Behind a 24-port patch panel, this bar carries 25 N of cables, tied on in four groups of six at 108.5 mm pitch, and hangs on two arms that fold for packing. Measured from the line through the two pivots, which are 414 mm apart, each arm's foot lies on the bar's upper face and turns on a rivet shoulder of 6 mm diameter, with a 12.5 mm disc spring under the lower face. The foot is 1.2 mm thick, and the arm's web runs down from its outer edge, 11.1 mm outboard of the pivot. When the arm is square to the bar, the inner edge of its foot lies 4.7 mm outboard of the pivot, from 24 to 35 mm behind it, and must be stopped there. The whole must pass between rack posts 450 mm apart, and cables must not chafe; 100,000 are needed a year.

Spread over 414 mm, 25 N gives a moment of 25 x 414 / 8 = 1,294 Nmm. The windows needed for the ties leave two flat strips, 6.2 and 7.3 mm wide, which would see 400 MPa in 1.2 mm sheet. I bend up a lip along the rear edge, 7.2 mm high overall, and the stress falls to about 90 MPa. DC01 steel is then enough.

Each of the four windows has six T-shaped tabs at 17 mm pitch. The stem is 3.6 mm wide for the tie, and the 9.6 mm head keeps the tie from slipping off. Corners near the cables are rounded.

The lip is notched at both ends. The arm's foot enters the notch and meets its edge 4.7 mm outboard of the pivot, which stops it square. The pivot holes are 6.4 mm, so that some play remains after powder coating.

A progressive die makes it in one piece, and a 2 mm hole in the lip hangs it for the coat.

The part in FreeCAD (millimetres):

```python
"""Cable bar. Z runs to the rear, with the pivots at 52.5, and Y runs down, with the bar's upper face at 1.2."""

import math
import FreeCAD as App
import Part
from FreeCAD import Vector

SHEET = 1.2
BEND_R = 0.8
NOTCH_X = 218
GROUPS = 4
GROUP_PITCH = 108.5
PIVOT_X, PIVOT_Z = 207, 52.5
BAR_LOW, BAR_TOP, LIP_Y, LIP_GAP = 56.2, 83.5, -4.8, 0.5
LOBE_X, LOBE_ANGLE = 190.5, 35
BAR_END, LOBE_LOW = 217, 44.8                    # under the arm's foot
WINDOW_L, WINDOW_LOW, WINDOW_HIGH = 103, 63.5, 77.3
TEES, TEE_PITCH, TEE_STEM, TEE_HEAD, TEE_LOW = 6, 17, 3.6, (9.6, 3.8), 67
HANG_HOLE, HANG_X, HANG_Y = 2, 205, -1.8
HEAD_X = 4.7
RIVET_SHOULDER = 6
HOLE_PLAY = 0.4


def spaced(count, pitch):
    return [(i - (count - 1) / 2) * pitch for i in range(count)]


BEND_OUT = SHEET + BEND_R
GROUP_XS = spaced(GROUPS, GROUP_PITCH)


def outline(corners):
    """A closed wire from corners (x, y) or (x, y, radius)."""
    points = [Vector(*c[:2], 0) for c in corners]
    spans = []
    for i, (point, corner) in enumerate(zip(points, corners)):
        if len(corner) == 3:
            radius = corner[2]
            back = (points[i - 1] - point).normalize()
            ahead = (points[(i + 1) % len(points)] - point).normalize()
            inward = (back + ahead).normalize()
            half = back.getAngle(ahead) / 2
            reach = radius / math.tan(half)
            middle = point + inward * (radius / math.sin(half) - radius)
            spans.append([point + back * reach, middle, point + ahead * reach])
        else:
            spans.append([point])
    edges = []
    for span, following in zip(spans, spans[1:] + spans[:1]):
        if len(span) == 3:
            edges.append(Part.Arc(*span).toShape())
        edges.append(Part.makeLine(span[-1], following[0]))
    return Part.Wire(edges)


def symmetric(half):
    """Corners of the +x half, followed by their mirror image."""
    return half + [(-x, *rest) for x, *rest in reversed(half)]


def bend_section(centre):
    """The section of a square bend in the sheet, from +y to +z of its centre."""
    y, z = centre
    diagonal = math.sqrt(0.5)
    outer = [Vector(0, y + BEND_OUT, z),
             Vector(0, y + BEND_OUT * diagonal, z + BEND_OUT * diagonal),
             Vector(0, y, z + BEND_OUT)]
    inner = [Vector(0, y, z + BEND_R),
             Vector(0, y + BEND_R * diagonal, z + BEND_R * diagonal),
             Vector(0, y + BEND_R, z)]
    return Part.Face(Part.Wire([
        Part.Arc(*outer).toShape(),
        Part.makeLine(outer[-1], inner[0]),
        Part.Arc(*inner).toShape(),
        Part.makeLine(inner[-1], outer[0]),
    ]))


STOP_X = PIVOT_X + HEAD_X
BAR_HOLE = RIVET_SHOULDER + HOLE_PLAY
LIP_ROOT = (SHEET - BEND_R, BAR_TOP - BEND_OUT)
BAR_EDGE = [(LOBE_X, BAR_LOW, 30), (LOBE_X + (BAR_LOW - LOBE_LOW) / math.tan(math.radians(LOBE_ANGLE)), LOBE_LOW, 6), (BAR_END, LOBE_LOW, 7),
            (BAR_END, LIP_ROOT[1] - SHEET / 2, 0.6), (STOP_X, LIP_ROOT[1] - SHEET / 2), (STOP_X, LIP_ROOT[1])]
LIP_EDGE = [(STOP_X, LIP_ROOT[0]), (STOP_X, -LIP_GAP), (NOTCH_X, -LIP_GAP, 0.6), (NOTCH_X, LIP_Y, 1)]
TEE = symmetric([(TEE_STEM / 2, WINDOW_HIGH, 0.6), (TEE_STEM / 2, TEE_LOW + TEE_HEAD[1], 0.6),
                 (TEE_HEAD[0] / 2, TEE_LOW + TEE_HEAD[1], 1), (TEE_HEAD[0] / 2, TEE_LOW, 1)])
TIE_WINDOW = [*symmetric([(-WINDOW_L / 2, WINDOW_HIGH, 1), (-WINDOW_L / 2, WINDOW_LOW, 1)]),
              *[(tee + x, z, r) for tee in spaced(TEES, -TEE_PITCH) for x, z, r in TEE]]

# the bar is cut flat, then stood up with its upper face at SHEET
bar = Part.Face(outline(symmetric(BAR_EDGE))).extrude(Vector(0, 0, -SHEET))
window = Part.Face(outline(TIE_WINDOW)).extrude(Vector(0, 0, -SHEET))
windows = [window.translated(Vector(x, 0, 0)) for x in GROUP_XS]
pivots = [Part.makeCylinder(BAR_HOLE / 2, SHEET, Vector(x, PIVOT_Z, -SHEET)) for x in (-PIVOT_X, PIVOT_X)]
bar = bar.cut(windows + pivots)
bar.Placement = App.Placement(Vector(0, SHEET, 0), App.Rotation(Vector(1, 0, 0), 90))

bend = bend_section(LIP_ROOT).extrude(Vector(2 * STOP_X, 0, 0)).translated(Vector(-STOP_X, 0, 0))

# the notches at the lip's ends stop the arms square
lip = Part.Face(outline(symmetric(LIP_EDGE))).extrude(Vector(0, 0, SHEET))
lip = lip.cut(Part.makeCylinder(HANG_HOLE / 2, SHEET, Vector(HANG_X, HANG_Y, 0)))
lip = lip.translated(Vector(0, 0, BAR_TOP - SHEET))

result = bar.fuse([bend, lip]).removeSplitter()
Part.show(result)
```
